A robot joint's output hub carries a bearing, and this part keeps the bearing's inner ring tight on its shoulder while a tilting moment of 32 N m passes through; no torque goes through it. Taking the ring's rear face as zero, the hub's end lies 2.8 mm below it with six M3 threads on Ø41, a Ø32 boss of the hub rises through the middle, and a gear's flexible cup starts 2.5 mm above; the inner ring has a 50 mm bore and is Ø63.8 outside, the bearing may be 0.12 mm narrow, and 1,200 parts a year are needed.

There are only 2.5 mm between bearing and gear cup, so the retainer is a flat ring with a spigot that uses the empty depth inside the bearing. I turn it from C45 tube.

The rim is Ø58 and 2 mm thick. It covers 4 mm of the inner ring all round, stays inside its Ø63.8 edge, and leaves at least 0.5 mm to the cup. The Ø49.9 spigot goes 2.5 mm into the bearing's bore. The hub lies 2.8 mm down, so 0.3 mm stays open: even with a bearing 0.12 mm narrow, the rim and not the spigot takes the clamping force.

The spigot also gives the screws their depth. In 4.5 mm of metal the M3 heads sink 3.1 mm and end below the face. That leaves 1.4 mm under them, enough for a light clamp but not for full M3 torque. The bore of 32.5 clears the hub's boss.

The model, in build123d:

```python
"""Retainer 20. Z points toward the gear's cup; the inner ring's rear face, the brief's zero, lies at z = 21."""

import math
from collections import namedtuple
from types import SimpleNamespace as Sizes
from build123d import *

def polar(r, angle):
    return r * math.cos(math.radians(angle)), r * math.sin(math.radians(angle))


def circle_of(d, count, start=0):
    return [polar(d / 2, start + 360 * k / count) for k in range(count)]


PITCH = {2: 0.4, 2.5: 0.45, 3: 0.5, 4: 0.7, 5: 0.8, 6: 1, 8: 1.25, 13.157: 1.337, 20.955: 1.814}
CLEAR = {2: 2.4, 2.5: 2.9, 3: 3.4, 4: 4.5, 5: 5.5, 6: 6.6, 8: 9}
HEAD = {2: 3.8, 2.5: 4.5, 3: 5.5, 4: 7, 5: 8.5, 6: 10}
CLAMP_GAP = 0.3  # stays open behind a bearing's clamp rings, so that they also grip a bearing that is 0.12 narrow
Ring = namedtuple("Ring", "d od w kind", defaults=("",))
BALL = {683: Ring(3, 7, 3), 688: Ring(8, 16, 5), 696: Ring(6, 15, 5), 608: Ring(8, 22, 7), 6805: Ring(25, 37, 7)}
LARGE = Sizes(square=40, flange=5, pilot=30, pilot_h=2.5, pcd=46, screw=4, shaft=8, shaft_l=25, stator=37.5, brake=34.5, encoder=18, cap=36)


def cartridge(**sizes):
    g = Sizes(**sizes)
    g.bearing_end = g.bearing_z + g.bearing.w
    g.journal_end = g.bearing_end - g.keep_spigot - CLAMP_GAP
    g.retainer_z = g.bearing_end + 2
    g.boss_z = g.retainer_z + 0.5
    g.boss_t = round(0.084 * g.pd, 1)
    g.spline_z = g.boss_z + g.cup
    g.floor_z = g.spline_z + g.w
    g.input_z = g.floor_z + 0.7
    g.wall_z = g.floor_z + 5
    g.retainer = min(g.bearing.d + 8, g.seal.d + 4)
    g.set_z = g.spline_z - g.hub_h / 2
    g.port_z = g.spline_z - 3
    g.spline_spots = circle_of(g.pcd, g.n, 180 / g.n)
    g.boss_spots = circle_of(g.boss_pcd, g.boss_n)
    return g


SIZE_20 = cartridge(name="20", od=70, w=7.5, pcd=62, n=12, screw=3, pd=50.8, cup=21.3, boss=32, boss_bore=16, boss_pcd=24, boss_n=8, boss_screw=3,
                    hub=20.9, hub_h=4.7, shaft=9, set=3, bearing=Ring(50, 80, 13), bearing_z=8, seal=Ring(55, 63, 5), ring_z=0.8,
                    flange=98, seat_z=25, body=78, nose=54, end_z=63.7, bolt=4, bolts=circle_of(88, 8, 22.5), out=5, outs=circle_of(38, 6),
                    keep=3, keep_l=8, keeps=circle_of(41, 6, 30), keep_spigot=2.5, front=BALL[688], back=BALL[608], motor=LARGE, motor_seal=Ring(8, 22, 7))
Cut = namedtuple("Cut", "kind what side level size depth spots through turn about", defaults=(((0, 0),), False, 0, "Z"))
Turned = namedtuple("Turned", "start outside inside cuts edge", defaults=((), (), 0.4))


def sunk(what, side, level, screw, sink, thickness, spots):
    """Clearance holes with counterbores for cap screws."""
    return [Cut("drill", what, side, level, CLEAR[screw], thickness, spots, True), Cut("spotface", what, side, level, HEAD[screw] + 0.5, sink, spots)]


def retainer(g):
    """Clamps the output bearing's inner ring, and carries no torque."""
    start = g.bearing_end - g.keep_spigot
    return Turned(start, [(g.bearing.d - 0.1, g.bearing_end), (g.retainer, g.retainer_z)], [(g.boss + 0.5, g.retainer_z)],
                  sunk("retainer screws", "+Z", g.retainer_z, g.keep, g.keep + 0.1, g.retainer_z - start, g.keeps), 0.3)


def outline(*corners):
    """A polygon; a third number rounds that corner."""
    turn = sum(a[0] * b[1] - a[1] * b[0] for a, b in zip(corners, corners[1:] + corners[:1]))
    with BuildSketch() as sketch:
        Polygon(*[c[:2] for c in corners[::1 if turn > 0 else -1]], align=None)
        for c in corners:
            if len(c) > 2 and c[2] > 0:
                fillet(sketch.vertices().sort_by_distance((c[0], c[1], 0))[0], c[2])
    return sketch.sketch


def window(u0, u1, v0, v1, r=0):
    return outline((u0, v0, r), (u1, v0, r), (u1, v1, r), (u0, v1, r))


def arc_slot(r, ends, width):
    start, end = ends
    with BuildSketch() as sketch:
        SlotArc(Edge.make_three_point_arc(*[polar(r, a) for a in (start, (start + end) / 2, end)]), width)
    return sketch.sketch


def prism(sketch, axis, start, end, taper=0):
    """A sketch drawn in the two other axes (X: y, z; Y: x, z; Z: x, y), extruded from start to end."""
    plane = {"X": Plane.YZ.offset(start), "Y": Plane.XZ.offset(-start), "Z": Plane.XY.offset(start)}[axis]
    way = (end - start) * (-1 if axis == "Y" else 1)
    with BuildPart() as body:
        with BuildSketch(plane):
            add(sketch)
        extrude(amount=way, taper=taper)
    return body.part


def lathe(profile):
    """A closed (r, z) profile revolved about Z."""
    with BuildPart() as body:
        with BuildSketch(Plane.XZ):
            add(outline(*profile))
        revolve(axis=Axis.Z)
    return body.part


def on(side, level, spot=(0, 0)):
    """The place of a spot on a face, with Z out of the metal."""
    point = list(spot)
    point.insert("XYZ".index(side[1]), level)
    return Location(point, {"+X": (0, 90, 0), "-X": (0, -90, 0), "+Y": (-90, 0, 0), "-Y": (90, 0, 0), "+Z": (0, 0, 0), "-Z": (180, 0, 0)}[side])


def mouths(cut):
    return [Rot(**{cut.about: cut.turn}) * on(cut.side, cut.level, spot) for spot in cut.spots]


def pilot_hole(cut):
    """Diameter and depth of the drilling under a thread or a reamed hole."""
    if cut.kind == "tap":
        return round((cut.size - PITCH[cut.size]) * 20) / 20, cut.depth + 2 * PITCH[cut.size]
    return (round(cut.size - 0.2, 1), cut.depth + 1) if cut.kind == "ream" else (cut.size, cut.depth)


def hole_tool(cut):
    r, lead = cut.size / 2, {"bore": 0.5, "ream": 0.3}.get(cut.kind, 0)
    if cut.kind == "countersink":
        return lathe([(0, 0), (r, 0), (0, -cut.depth)])
    mouth = [(0, 0), (r + lead, 0), (r, -lead)] if lead else [(0, 0), (r, 0)]
    if cut.through or cut.kind not in ("drill", "tap", "ream"):
        return lathe([*mouth, (r, -cut.depth), (0, -cut.depth)])
    d, depth = pilot_hole(cut)
    step = [(d / 2, -cut.depth), (d / 2, -depth)] if depth > cut.depth else []
    return lathe([*mouth, (r, -cut.depth), *step, (0, -depth - d / 2 * math.tan(math.radians(20)))])


def cut_outline(cut):
    with BuildSketch() as sketch:
        with Locations(*cut.spots):
            if cut.kind == "groove":
                add(arc_slot(cut.size.r, cut.size.ends, cut.size.wide))
            else:
                u, v, *corner = cut.size
                add(window(-u, u, -v, v, *corner))
    return sketch.sketch


def machine(cuts):
    """Takes a table of features out of the part that is being built."""
    for cut in cuts:
        if cut.kind in ("pocket", "flat", "groove"):
            add(prism(cut_outline(cut), cut.side[1], cut.level, cut.level - cut.depth * int(cut.side[0] + "1")), mode=Mode.SUBTRACT)
        else:
            tool = hole_tool(cut)
            with Locations(*mouths(cut)):
                add(tool, mode=Mode.SUBTRACT)


def contour(piece, inside=False):
    """(r, z) along the outside or the bore of a turned piece, with a lead-in on every outer corner."""
    steps, way = (piece.inside, -1) if inside else (piece.outside, 1)
    points, start = [], piece.start
    for k, (d, end) in enumerate(steps):
        rises = [way * (d - steps[n][0]) / 2 if 0 <= n < len(steps) else 9 for n in (k - 1, k + 1)]
        a, b = (round(min(piece.edge, 0.4 * rise, 0.35 * (end - start)), 2) if d and rise > 0.4 else 0 for rise in rises)
        points += [(d / 2 - way * a, start)] * bool(a) + [(d / 2, start + a), (d / 2, end - b)] + [(d / 2 - way * b, end)] * bool(b)
        start = end
    return points


g = SIZE_20
piece = retainer(g)

bore = contour(piece, inside=True) or [(0, piece.start), (0, piece.outside[-1][1])]
with BuildPart() as part:
    with BuildSketch(Plane.XZ):
        add(outline(*contour(piece), *bore[::-1]))
    revolve(axis=Axis.Z)
    machine(piece.cuts)

result = part.part
```
